Design the member that joins a bicycle's bracket shell to one rear dropout. One piece must serve left and right.

Datum: the bracket axis, with x toward the rear axle at 425 mm and y outward from the middle plane.
- Shell: 45 mm across, reaching y = 34, in 6061 aluminium.
- Dropout: 6061, joined at x = 382, y = 71.
- Tyre: 28 mm wide, 339 mm radius about the axle.
- Chainring bolts, right side: heads reach in to y = 36.6 at 55 mm radius.
- A cross tube meets the inner side at x = 65, and a kickstand clamps round the left stay near x = 340.

Chain pull drives the dropout forward with 2,080 N. Wet and salty roads. 40,000 a year.

The stay has to pass between the tyre and the turning chainring bolts, so its path comes first. It leaves the shell at y = 17, bends slightly at x = 120, then turns parallel to the wheel at x = 312. That leaves 4.6 mm to the tyre and 2.3 mm to the bolts. Without the first bend the bolts would have 1.1 mm.

The forward push acts across a 54 mm sideways offset. With both ends held, the moment is 2,080 × 27 = 56 N·m. A 22 x 2.5 mm tube of 6061-T6 takes it at 83 MPa, plus 14 MPa of direct compression. This 97 MPa falls at the welded ends and returns with every hard pedal stroke. Welding softens the tube there from about 275 MPa yield to about 110, which leaves too little, so the welded frame must be solution-treated and aged back to T6. That restores the yield but not the fatigue strength at the edge of the weld, where 97 MPa a stroke may still start a crack. The stay's life is open until treated frames have passed the pedalling fatigue test of ISO 4210-6, which must come before production.

Both bends use one 120 mm radius, over five diameters. The shell end is mitred to 45 mm for welding. A 3 mm hole in the inner wall at x = 360 vents the weld gas. The piece is symmetrical about its own plane, so it turns over for the other side.

The part in FreeCAD (millimetres):

```python
"""Chain stay."""

import math

import FreeCAD as App
import Part
from FreeCAD import Vector

REAR_AXLE, REAR_SPACING = Vector(420, 0, 65), 135
CHAIN_STAY = (22, 2.5)
SHELL = (45, 6)
DROPOUT_THICK = 7
DROPOUT_Y = (REAR_SPACING + DROPOUT_THICK) / 2
CHAIN_STAY_SHORT = 43
STAY_BEND = 120
CHAIN_STAY_LENGTH = REAR_AXLE.Length - CHAIN_STAY_SHORT


def cope(point, d, reach=40):
    """A hole saw's pass along y, which fits a tube's end to a tube of diameter d."""
    return Part.makeCylinder(d / 2, 2 * reach, point - Vector(0, reach, 0), Vector(0, 1, 0))


def bent_path(points, radius):
    """A wire through the points, with its corners rounded to the radius."""
    edges = []
    start = points[0]
    for before, corner, after in zip(points, points[1:], points[2:]):
        u = (corner - before).normalize()
        v = (after - corner).normalize()
        half = u.getAngle(v) / 2
        setback = radius * math.tan(half)
        bend_start = corner - u * setback
        bend_end = corner + v * setback
        middle = corner + (v - u).normalize() * (radius / math.cos(half) - radius)
        edges.append(Part.LineSegment(start, bend_start).toShape())
        edges.append(Part.Arc(bend_start, middle, bend_end).toShape())
        start = bend_end
    edges.append(Part.LineSegment(start, points[-1]).toShape())
    return Part.Wire(edges)


CHAIN_STAY_PATH = [(15, 17, 0), (120, 33, 0), (312, DROPOUT_Y, 0), (CHAIN_STAY_LENGTH, DROPOUT_Y, 0)]
points = [Vector(*p) for p in CHAIN_STAY_PATH]

d, wall = CHAIN_STAY
path = bent_path(points, STAY_BEND)
outer, inner = [
    path.makePipeShell([Part.Wire(Part.Circle(points[0], points[1] - points[0], r).toShape())], True, False)
    for r in (d / 2, d / 2 - wall)
]
tube = outer.cut(inner)

drill = Part.makeCylinder(3 / 2, 6, Vector(360, DROPOUT_Y - 12, 0), Vector(0, 1, 0))

result = tube.cut(cope(Vector(0, CHAIN_STAY_PATH[0][1], 0), SHELL[0], 18)).cut(drill)
Part.show(result)
```
